A mobile robot carries its battery in an open-ended metal channel under its chassis plate. This part closes the front end and shields the battery from things lying on the floor.

Datum: the channel's front end face, middle of its width, top of its floor.
- The channel is 171 wide inside, with walls and floor 3 thick.
- The chassis plate's underside is 101 above the datum. It has M5 threads 19 ahead of the end face, at the middle and 70 to each side.
- The battery's front is 20 behind the end face. Two rubber buffers, 20 long with M6 x 6 studs, must stand against it, 55 to each side and 24 high.
- Casters swing to within 93 of the middle. Nothing may hang more than 5 below the datum.
- The robot, 80 kg, may strike an object at 0.8 m/s.
- 150 a year.

The blow carries 0.5 x 80 x 0.8² = 26 J, so I want a tough sheet that dents rather than cracks, and a short way for the force into the chassis. The part is an angle of 3.04 mm mild steel, laser-cut, bent, tumbled and powder-coated.

Its upright plate is 177 wide and reaches 3 below the datum. So it covers the ends of the channel's floor and both walls, and lies on them: a blow goes into the channel lengthwise, not through this part's screws alone. Nothing hangs lower than the channel itself.

A flange turns forward for 28 mm under the chassis plate, with three clearance holes of 5.5, where a hex key reaches the screws from below. Two M6 threads, cut straight into the sheet, hold the buffers, and the battery only presses on these.

CAD program (build123d, mm):

```python
"""Nose guard. Hangs from the lower plate, and lies on the ends of the tray's floor and walls, which take a blow on it. The robot faces -y, and the brief's datum is at (0, -170, 0)."""

from build123d import *

SHEET = 3.04
CLEAR = {3: 3.4, 4: 4.5, 5: 5.5, 6: 6.6, 8: 9}


def pair(x, y=0):
    """A point on the robot's left, and its twin on the right."""
    return [(x, y), (-x, y)]


CASTER_H = 128
LOWER_Z = CASTER_H
BATTERY, BATTERY_Y, BATTERY_Z, BATTERY_PLAY = (170, 360, 70), 30, 27, 0.5
BATTERY_FRONT = BATTERY_Y - BATTERY[1] / 2
NOSE_BOBBIN_L = 20
GUARD_BOBBINS = pair(55, 24)
TRAY_FRONT = BATTERY_FRONT - NOSE_BOBBIN_L
TRAY_IN = BATTERY[0] / 2 + BATTERY_PLAY
NOSE_FOOT, NOSE_HOLES = 28, [(x, TRAY_FRONT - 19) for x in (-70, 0, 70)]
AFT = (0, 1, 0)
HANGS = (Align.CENTER, Align.CENTER, Align.MAX)


def on(face, points, depth=0):
    """Places at points of a face, depth below it."""
    return [face * Pos(x, y, -depth) for x, y in points]


def level(z, points):
    """Places that look up, at height z."""
    return on(Pos(0, 0, z), points)


def facing(way, points):
    """Places that look along way."""
    return [Plane(p, z_dir=way).location for p in points]


def bore(places, d, depth):
    """Holes that go in at places which look out of the piece."""
    with Locations(*places):
        Cylinder(d / 2, depth, align=HANGS, mode=Mode.SUBTRACT)


def cornered(points):
    """A polygon through (x, y, corner radius)."""
    with BuildSketch() as shape:
        with BuildLine():
            Polyline(*[p[:2] for p in points], close=True)
        make_face()
        for x, y, r in points:
            if r:
                fillet(shape.vertices().sort_by_distance((x, y, 0))[0], r)
    return shape.sketch


def folded(points, t):
    """The section of a sheet that lies to the left of a line, bent with an inner radius of its thickness t."""
    line = [Vector(p) for p in points]
    lefts = [Vector(0, 0, 1).cross(b - a).normalized() for a, b in zip(line, line[1:])]
    near, far = [], []
    for p, a, b in zip(line, [lefts[0], *lefts], [*lefts, lefts[-1]]):
        q, turn = p + (a + b) * (t / (1 + a.dot(b))), round(a.cross(b).Z, 6)
        near.append((p.X, p.Y, 2 * t if turn > 0 else t if turn else 0))
        far.append((q.X, q.Y, t if turn > 0 else 2 * t if turn else 0))
    return cornered(near + far[::-1])


y, top = TRAY_FRONT, LOWER_Z - BATTERY_Z
with BuildPart() as guard:
    extrude(Plane.YZ * folded([(y, -SHEET), (y, top), (y - NOSE_FOOT, top)], SHEET), amount=TRAY_IN + SHEET, both=True)
    bore(level(top, NOSE_HOLES), CLEAR[5], SHEET)
    bore(facing(AFT, [(x, y, z) for x, z in GUARD_BOBBINS]), 6, SHEET)

result = guard.part
```
